Each of the four wheels of a pool robot needs a cover that closes its open outer side against leaves and carries a coloured trim. Taking the wheel's outer rim face as datum, the rim is 146 mm across inside and 158.5 mm outside, and a 2.5 mm web lies 22 mm in, with 8 mm free behind it and three windows 12.4 mm wide that reach from 22.5 to 27 mm radius; the track's edge stands 2 mm proud at 79.5 mm radius and must not be touched. The three-armed trim is 4 mm thick and its back lies 3 mm proud, with tips at 68.5 mm and notches at 25.5 mm radius, and its 3 mm pegs sit at 46 mm radius, 10 degrees clockwise of the tips, while the windows are 23 degrees clockwise. It sees sun, chlorinated water and knocks from pool walls, and a workshop must be able to prise it off; 80,000 a year.

Sun and pool water point to ASA, and 80,000 a year to a simple mould. The cover is a 2.5 mm dish, 158 mm across, that clears the track by 0.5 mm. Its edge rests on the wheel's rim, which takes most knocks, and a ring 4 mm deep centres it inside the rim. The trim stands 2 mm further out than the edge, so a wall met at less than about 10 degrees strikes the trim first, and the dish carries the blow. Driving straight at 0.2 m/s, the robot nears such a wall at no more than 0.04 m/s. When it turns on the spot beside one, though, a tip of the trim, 224 mm ahead of the robot's middle, swings outward at up to 0.26 m/s (0.2 × 224 / 171, with the tracks 171 mm from the middle). With some 20 kg of robot and water behind it, that is a blow of about 0.7 J (20 × 0.26² / 2). Whether the dish takes it is still open: the first covers must be struck so on a tip of the trim.

Three arms, 12 mm wide and 3 mm thick, reach through the web's windows and catch behind it. They are 25 mm long, so passing the 0.8 mm barb strains them by only 0.6% (3 × 3 × 0.8 / (2 × 25²)). So that a workshop can prise the cover off, the barb's upper face slopes at 45 degrees over its full 0.8 mm. A ledge square to the pull, even one only 0.4 mm deep, would not let go: acting 1.8 mm beside the arm's middle, the pull would bend the arm free with just 0.1 of its force (3 × 1.8 / (2 × 25)), and friction would hold it with about 0.2. The slope turns 0.67 of the pull sideways, friction included ((1 − 0.2) / (1 + 0.2)). Bending an arm by 0.8 mm takes 9.1 N (2200 × 12 × 3³ × 0.8 / (4 × 25³), with 2200 MPa for ASA), so each arm lets go at about 12 N (9.1 / (0.67 + 0.1)).

Barbs would normally need slides. Here blades of the mould reach them through three openings in the dish, which lie under the trim's arms and don't show. Three 3.1 mm holes take the trim's pegs.

The model, in FreeCAD:

```python
"""Wheel cover. z runs along the wheel's axis and points outward; the rim's outer face, the brief's datum, lies at z = RIM_TO."""

import math
import FreeCAD as App
import Part
from FreeCAD import Vector

GEAR_W = 8
STAR_ANGLE = 182
THIN = 2.5
DRAFT = 0.6
SLOPE = math.tan(math.radians(DRAFT))
RIM_IN = 72.8
RIM_FROM = 5
RIM_TO = 37.5
WEB_AT = RIM_FROM + GEAR_W
COVER_R, COVER_RING, COVER_DISH, COVER_FACE = 79, 70.5, 40.5, 42.5
STAR_PEG_R = 46
HOOK_R, HOOK_ANGLE, HOOK_W, HOOK_T, BARB, BARB_LEDGE = 27, STAR_ANGLE - 23, 12, 3, 0.8, 0  # a ledge square to the pull would not let go
PEG_D = 3
SIDES = (1, -1)  # left, right


def polygon(points):
    """A closed wire through the points."""
    return Part.makePolygon(points + points[:1])


def polar(shape, radius, angle):
    """Three copies of a shape, evenly spaced about z at the radius, the first at the angle."""
    moved = shape.translated(Vector(radius, 0, 0))
    return [moved.rotated(Vector(0, 0, 0), Vector(0, 0, 1), angle + i * 120) for i in range(3)]


def rib(outline, root):
    """A rib in the xz plane through the outline (x, z), which thins away from the height of its first point."""
    wires = [polygon([Vector(x, s * (root / 2 - abs(z - outline[0][1]) * SLOPE), z) for x, z in outline]) for s in SIDES]
    return Part.makeLoft(wires, True, True)


def barb_room(root, catch, top):
    """The room over a barb, up through a window in the face at z = top: the mould forms the barb through it."""
    lean = (root - catch) * SLOPE
    outline = [(-0.1, catch), (BARB_LEDGE, catch), (BARB, catch - BARB + BARB_LEDGE), (BARB + 1.6, top), (-0.1 - (top - catch) * SLOPE, top)]
    half = lambda z: HOOK_W / 2 - lean + (z - catch) / (top - catch) * (lean + 1)
    return Part.makeLoft([polygon([Vector(x, s * (half(z) + 0.1), z) for x, z in outline]) for s in SIDES], True, True)


def hook(root, catch):
    """A snap arm that hangs from z = root; its barb points to +x and bears upward at z = catch, on a slope of 45 degrees that lets go when it is prised."""
    lean = (root - catch) * SLOPE
    return rib([(-HOOK_T - lean - 0.1, root), (-0.1 - lean, root), (-0.1, catch), (BARB_LEDGE, catch), (BARB, catch - BARB + BARB_LEDGE), (BARB - 0.02, catch - 1), (-0.9, catch - 3.6), (-HOOK_T, catch - 3.6)], HOOK_W)


back = COVER_DISH - THIN
section = [(0, back), (RIM_IN - 2.6, back), (RIM_IN - 2.4, RIM_TO - 4), (RIM_IN - 0.7, RIM_TO - 4), (RIM_IN - 0.1, RIM_TO), (RIM_IN, back + 1.5), (COVER_R - 2, back + 1.5), (COVER_R - 1.9, RIM_TO),
           (COVER_R, RIM_TO), (COVER_R - 0.1, COVER_FACE), (COVER_RING + 1, COVER_FACE), (COVER_RING - 0.5, COVER_DISH), (0, COVER_DISH)]
cover = Part.Face(polygon([Vector(r, 0, z) for r, z in section])).revolve(Vector(0, 0, 0), Vector(0, 0, 1), 360)
cover = cover.makeFillet(1.5, [e for e in cover.Edges if e.BoundBox.ZMin > COVER_FACE - 0.1])

cover = cover.fuse(polar(hook(back, WEB_AT), HOOK_R, HOOK_ANGLE)).removeSplitter()
cover = cover.cut(polar(barb_room(back, WEB_AT, COVER_DISH), HOOK_R, HOOK_ANGLE)).removeSplitter()

peg_hole = Part.makeCylinder((PEG_D + 0.1) / 2, COVER_DISH - back, Vector(0, 0, back))
cover = cover.cut(polar(peg_hole, STAR_PEG_R, STAR_ANGLE - 10))

result = cover
Part.show(result)
```
